Two of these arms swing the jar clamps of a bead mill, in opposition, at up to 30 Hz. Measure from the upright pivot axis and the arm's mid-height.

- Pivot: two ball bearings, 28 mm outside, entering 6 mm from below and 5.5 mm from above, with 30.5 mm flanges
- Drive: an 8 × 30 mm hardened pin, h6, at 100 mm, fixed in the arm. A coupler, 20 mm wide and 8 mm thick, turns on it with a needle bearing 12 mm long. The coupler's middle is 5 mm above mid-height on one arm and 5 mm below on the other
- Clamp: a slot 24.1 mm wide and 2.5 mm deep, its floor at 163.5 mm, held by an M8 screw that reaches 20.5 mm into the arm
- Housing wall at 150 mm: opening 52 wide, 36 high

Clamp and jar pull sideways with 1.08 kg × 364 m/s² = 390 N at 205 mm. The fitter's press gives 10 kN. The yearly need is 800.

Every gram here is shaken too, so the arm is milled from 7075-T6 aluminium bar. Steel would weigh 2.8 times as much. The shank is 24 mm wide to fit the clamp's slot, and 30 mm high, which leaves 3 mm above and below in the wall's opening.

A 40 mm boss leaves 6 mm of wall around the bearings and blends into the shank with 10 mm radii. Its bore is 27.969 to 27.982 mm, a tight fit because aluminium grows more than the bearing when warm.

The coupler enters a slot 34 mm long and 13 mm high, 0.5 mm clear of the needle bearing at each end. The slot sits 5 mm off mid-height, so the same arm turned over serves the other side.

The slot is also the weakest place: 17 mm of height remains around the pin hole. There 390 × 105 = 41 N m on 1,570 mm³ gives 26 MPa. The pin is 0.012 to 0.030 mm tight. I estimate up to 8 kN to press it in, to be tested.

CAD program (build123d, mm):

```python
"""Arm."""

from build123d import *

SIDES = (-1, 1)  # the lower and the upper face
FRONT = (0, -1, 0)
PITCH = {3: 0.5, 4: 0.7, 5: 0.8, 6: 1, 8: 1.25, 10: 1.5}
AXIS_Y = -50
BACK_Y = 32
BACK_T = 12
KEY_DEPTH = 2.5
SHAFT_Y = 55
PIVOT_Y = 155
ARM_W, ARM_H, ARM_BOSS, ARM_BLEND = 24, 30, 40, 10
ARM_L = PIVOT_Y - (AXIS_Y + BACK_Y + BACK_T - KEY_DEPTH)
FORK_L, FORK_PLAY = 34, 0.5
MAIN_BEARING = (12, 28, 8)
NEEDLE = (8, 12, 12)
ARM_SEAT = MAIN_BEARING[1] - 0.025
PIN_SEAT = NEEDLE[0] - 0.03
LEAD_IN = 0.4
COLLAR_T = 1
COUPLER_T = 8


def on(point, way):
    """A place whose z points along way."""
    return Plane(point, z_dir=way).location


def blind_hole(place, d, depth, core=None):
    """A hole from place along its -z: d for depth, and below a thread 3 pitches of core drill; it ends in the drill's point."""
    core, end = (core, depth + 3 * PITCH[d]) if core else (d, depth)
    steps = [(core / 2, -depth), (core / 2, -end)] if end > depth else []
    with BuildPart() as hole:
        with BuildSketch(Plane.XZ):
            Polygon((0, 0), (d / 2, 0), (d / 2, -depth), *steps, (0, -end - 0.3 * core), align=None)
        revolve(axis=Axis.Z)
    return place * hole.part


def tapped(place, d, depth):
    return blind_hole(place, d, depth, d - PITCH[d])


FORK_Y, FORK_Z, FORK_H, NOSE_TAP = SHAFT_Y - PIVOT_Y, COLLAR_T + COUPLER_T / 2, NEEDLE[2] + 2 * FORK_PLAY, 23


def arm_outline():
    with BuildSketch() as outline:
        Circle(ARM_BOSS / 2)
        Rectangle(ARM_W, ARM_L, align=(Align.CENTER, Align.MAX))
        fillet([v for v in outline.vertices() if -ARM_BOSS / 2 < v.Y < -1], ARM_BLEND)
    return outline.sketch


with BuildPart() as part:
    extrude(arm_outline(), amount=ARM_H / 2, both=True)
    with Locations([on((0, 0, s * ARM_H / 2), (0, 0, s)) for s in SIDES]):
        CounterSinkHole(ARM_SEAT / 2, ARM_SEAT / 2 + LEAD_IN, counter_sink_angle=90)
    with Locations((0, FORK_Y)):
        Hole(PIN_SEAT / 2)
    with BuildSketch(Plane.YZ):
        with Locations((FORK_Y, FORK_Z)):
            SlotOverall(FORK_L, FORK_H)
    extrude(amount=ARM_W, both=True, mode=Mode.SUBTRACT)
    add(tapped(on((0, -ARM_L, 0), FRONT), 8, NOSE_TAP), mode=Mode.SUBTRACT)

result = part.part
```
